At the end of a winch's 5 mm wire rope, this hook takes the full pull of 8.83 kN. The rope loops through its eye and is then closed, so the hook stays captive. It should take anchor eyes of up to 1/2 inch bar. Measured from the eye's centre, with x along the pull and y toward the hook's back, a latch turns on a 3 mm rivet at (21, -8.5). The latch shuts against the inside of the hook's tip at (45.5, -20.5). The latch's spring has a coil on each side of the pivot, 3.3 mm apart, and leans on the shank's inner edge near x = 31. It gets wet and is dragged over concrete. 20,000 a year are required.

The eye sets the material. It is a ring of 7.8 mm bar at 11 mm mean radius, and 0.318 × 8830 × 11 over 46.6 mm³ gives about 660 MPa of bending. That needs 42CrMo4, quenched and tempered, which yields at about 900 MPa in this size. Drop forging gives the shape, and zinc protects it.

The body's oval sections grow from the neck to about 20 × 13 mm around the bowl, where the pull acts furthest off centre, then taper to the tip. At the back of the bowl the nominal stress is about 360 MPa, with more on the inner curve. All sections are symmetrical about one flat parting plane, so the dies stay simple.

The latch pivots on a forged lug 3 mm thick, which fits between the coils. It has 7° of draft and a drilled 3.2 mm hole. The bowl is about 26 mm wide between back and tip, and the latch sets its depth. The latch's end swings 27.5 mm from its pivot, and the bottom of the bowl lies 41.7 mm from it. That leaves 14.2 mm, so a 1/2 inch eye enters and lets the latch close, with 1.5 mm to spare. A bowl 4 mm shallower would leave 10.2 mm, 2.5 mm too little for the 12.7 mm bar: the eye would hold the latch open, and could slip out when the rope goes slack.

CAD program (CadQuery, mm):

```python
"""Hook."""

import math

import cadquery as cq

EYE_R = 11
EYE_BAR = 7.8
HOOK_SECTIONS = [  # inner edge, outer edge, and the thickness; the bowl has room for a 1/2 inch eye beyond the latch's swing
    ((10.5, -5), (9.5, 7), 6.5), ((15, -4.5), (13.5, 11), 8), ((23, -3.3), (21, 15.5), 9.5),
    ((31, -1), (29, 20.5), 11), ((38, 3.3), (37, 24.5), 12), ((44.5, 6), (47, 26.5), 13),
    ((52.5, 5.1), (61, 23.8), 13.5), ((59.8, 2), (75.5, 15), 13.5), ((62.5, -4.5), (82.5, -2), 13),
    ((61, -11), (79.5, -18), 12), ((58, -14.5), (69.5, -27.5), 10.5), ((52, -17.5), (57.5, -29.3), 9),
    ((45.5, -20.5), (48, -29.8), 7.5), ((40.5, -24.5), (43, -31.2), 5.5), ((38, -27.8), (39.5, -30.8), 3)]
LATCH_AT, LUG_R, LUG_T, LUG_HOLE, FORGE_DRAFT = (21, -8.5), 3.6, 3, 3.2, 7
LUG_ROOT = [(10, -7), (11, 2), (30, 2)]


def lug_tangent(point, side):
    """Where the line from a root corner touches the round end of the lug."""
    dx, dy = point[0] - LATCH_AT[0], point[1] - LATCH_AT[1]
    angle = math.atan2(dy, dx) + side * math.acos(LUG_R / math.hypot(dx, dy))
    return LATCH_AT[0] + LUG_R * math.cos(angle), LATCH_AT[1] + LUG_R * math.sin(angle)


def hook_forging():
    lug = (
        cq.Workplane("XY")
        .moveTo(*LUG_ROOT[0])
        .lineTo(*lug_tangent(LUG_ROOT[0], 1))
        .threePointArc((LATCH_AT[0], LATCH_AT[1] - LUG_R), lug_tangent(LUG_ROOT[-1], -1))
        .lineTo(*LUG_ROOT[2])
        .lineTo(*LUG_ROOT[1])
        .close()
        .extrude(LUG_T / 2, taper=FORGE_DRAFT)
        .mirror("XY", union=True)
    )

    sections = []
    for inner, outer, thickness in HOOK_SECTIONS:
        across = cq.Vector(*outer) - cq.Vector(*inner)
        sections.append(
            cq.Wire.makeEllipse(
                thickness / 2,
                across.Length / 2,
                cq.Vector(*inner) + across * 0.5,
                across.cross(cq.Vector(0, 0, 1)),
                cq.Vector(0, 0, 1),
            )
        )
    hook = cq.Workplane(obj=cq.Solid.makeLoft(sections))
    eye = cq.Workplane(obj=cq.Solid.makeTorus(EYE_R, EYE_BAR / 2))
    return hook.union(eye).union(lug)


forging = hook_forging()
latch_hole = cq.Workplane("XY").moveTo(*LATCH_AT).circle(LUG_HOLE / 2).extrude(LUG_T, both=True)

result = forging.cut(latch_hole)
```
